The lift-off cover of a tracked carrier has instruments, and their wiring joins the hull at one multi-pole plug. A cross member at the stern holds the fixed half of that plug and ties the two sides of the frame together.

Requirements, measured from the member's middle:
- It is welded between two lengthwise frame tubes, 30 mm square, whose inner faces are 302.5 mm to each side. Its top and bottom lie flush with theirs.
- The plug's foot, 110 × 26 mm, lies centred on the forward face. Its two M4 screws are 96 mm apart.
- The plug is pulled by hand with up to 100 N.
- It sits inside a sealed hull. With the cover off, a hand reaches it from outside all round, but once the frame is welded the lengthwise tubes close its ends.
- 60 a year.

Strength hardly matters here: 100 N in the middle of 605 mm gives 15 N m, or 8 MPa in a 30 × 30 × 2 mm tube. I choose that section because it lies flush with its neighbours and its 30 mm height backs the plug's 26 mm foot.

S235 tube is sawn square to 605 mm and welded at both ends. The inside can't be reached afterwards, so loose nuts in it are out, and a 2 mm wall holds too little M4 thread. Screws right through would need four holes, and a spanner on nuts behind the tube. Two 6 mm holes, 96 mm apart, take blind rivet nuts set from the front. They go through the forward wall only.

CAD program (FreeCAD, mm):

```python
"""Plug tube. The last top tube carries the plug of the cover's harness."""

import FreeCAD as App
import Part
from FreeCAD import Vector

RIVET_NUTS = {4: (6, 9, 16, 5, 12.5), 6: (9, 13, 23, 7.5, 19)}  # closed ones: hole, head, length, start and end of the thread
WALL = 2.5
HULL_HALF = 335
TUBE, TUBE_WALL = 30, 2
PLUG_SCREWS = 96
HULL_IN = HULL_HALF - WALL


def rounded_bar(size, radius, half_length):
    bar = Part.makeBox(2 * half_length, size, size, Vector(-half_length, -size / 2, -size / 2))
    long_edges = [e for e in bar.Edges if abs(e.Length - 2 * half_length) < 1e-6]
    return bar.makeFillet(radius, long_edges)


def make_top_tube():
    half_length = HULL_IN - TUBE
    outer = rounded_bar(TUBE, 1.5 * TUBE_WALL, half_length)
    inner = rounded_bar(TUBE - 2 * TUBE_WALL, 0.5 * TUBE_WALL, half_length)
    return outer.cut(inner)


tube = make_top_tube()
for x in (-PLUG_SCREWS / 2, PLUG_SCREWS / 2):
    hole = Part.makeCylinder(RIVET_NUTS[4][0] / 2, TUBE / 2, Vector(x, -TUBE / 2, 0), Vector(0, 1, 0))
    tube = tube.cut(hole)

result = tube
Part.show(result)
```
